Guide link on top of a toy gripper's finger. With a partner below and a crank alongside, it keeps the finger parallel as the jaws open. The same piece serves both fingers: 200,000 a year.

Datum: z = 0 is the link's underside, x = 0 its pivot on the housing, x = 25 its pivot on the finger.

1. At both pivots a 5 mm sleeve of the partner ends at z = 0. The two links are clamped together there and turn as one.
2. The sleeves take 3 mm tapping screws, whose thread begins 3.9 mm below z = 0. A 16 mm screw is used at x = 0 and an 11 mm one at x = 25. Each needs at least 5.5 mm of thread.
3. With the jaws shut, the crank runs parallel 7.7 mm to one side. It is 4.6 mm wide, with a 7.6 mm eye at x = 8.5. On the other finger it is on the other side.
4. Load: 20 N along the link.

The load is small: 20 N over the smallest section, about 9.7 mm² through the eye at the finger, is about 2.1 MPa. The screws and the crank alongside decide the shape.

The link is 3 mm thick and 4.4 mm wide, injection moulded in ABS with a flat parting at its underside. This leaves about 1.7 mm to the crank's eye when the jaws are shut. The eye at the housing is 7.2 mm across, which also clears the crank's arm.

At the finger an 11 mm screw on the full thickness would get only 11 − 3 − 3.9 = 4.1 mm of thread. So its head is sunk onto a floor 1.1 mm thick, which gives 6 mm. The 6.2 mm counterbore needs a larger eye there, 8.4 mm. The 16 mm screw at the housing reaches far enough from the top face.

Both holes are 3.2 mm, so the screws pass freely and clamp the link onto the sleeves. A groove 0.7 mm deep runs along the top. The link is symmetrical about its length, so it fits either finger.

CAD program (CadQuery, mm):

```python
"""Upper jaw link. Its underside, z = 0 in the brief, lies at z = 15.5 here (UPPER_LINK_Z)."""

import cadquery as cq

DRAFT = 1
PLAY = 0.2  # running fits
CLEAR_3 = 3.2
LINK_L = 25
LINK_W = 4.4
LINK_T = 3
FINGER_Z = 13.35
FINGER_T = 3.9
UPPER_LINK_Z = FINGER_Z + FINGER_T / 2 + PLAY


def level(z):
    return cq.Workplane("XY", origin=(0, 0, z))


LINK_EYES, LINK_SEAT = [(0, 0), (LINK_L, 0)], UPPER_LINK_Z + 1.1


def link_groove(face, way):
    return (
        level(face)
        .center(LINK_L / 2 - 0.3, 0)
        .sketch()
        .rect(LINK_L - 10, LINK_W - 2.2)
        .vertices()
        .fillet(0.9)
        .finalize()
        .extrude(way * 0.7)
    )


def guide_link(start):
    bar = level(start).center(LINK_L / 2, 0).rect(LINK_L, LINK_W).extrude(LINK_T, taper=DRAFT)
    small_eye = level(start).pushPoints(LINK_EYES[:1]).circle(7.2 / 2).extrude(LINK_T, taper=DRAFT)
    large_eye = level(start).pushPoints(LINK_EYES[1:]).circle(8.4 / 2).extrude(LINK_T, taper=DRAFT)
    return bar.union(small_eye).union(large_eye).cut(link_groove(start + LINK_T, -1))


def make_upper_jaw_link():
    top = UPPER_LINK_Z + LINK_T
    return (
        guide_link(UPPER_LINK_Z)
        .copyWorkplane(level(top))
        .pushPoints(LINK_EYES[1:])
        .cboreHole(CLEAR_3, 6.2, top - LINK_SEAT)
        .copyWorkplane(level(top))
        .pushPoints(LINK_EYES[:1])
        .hole(CLEAR_3)
    )


result = make_upper_jaw_link()
```
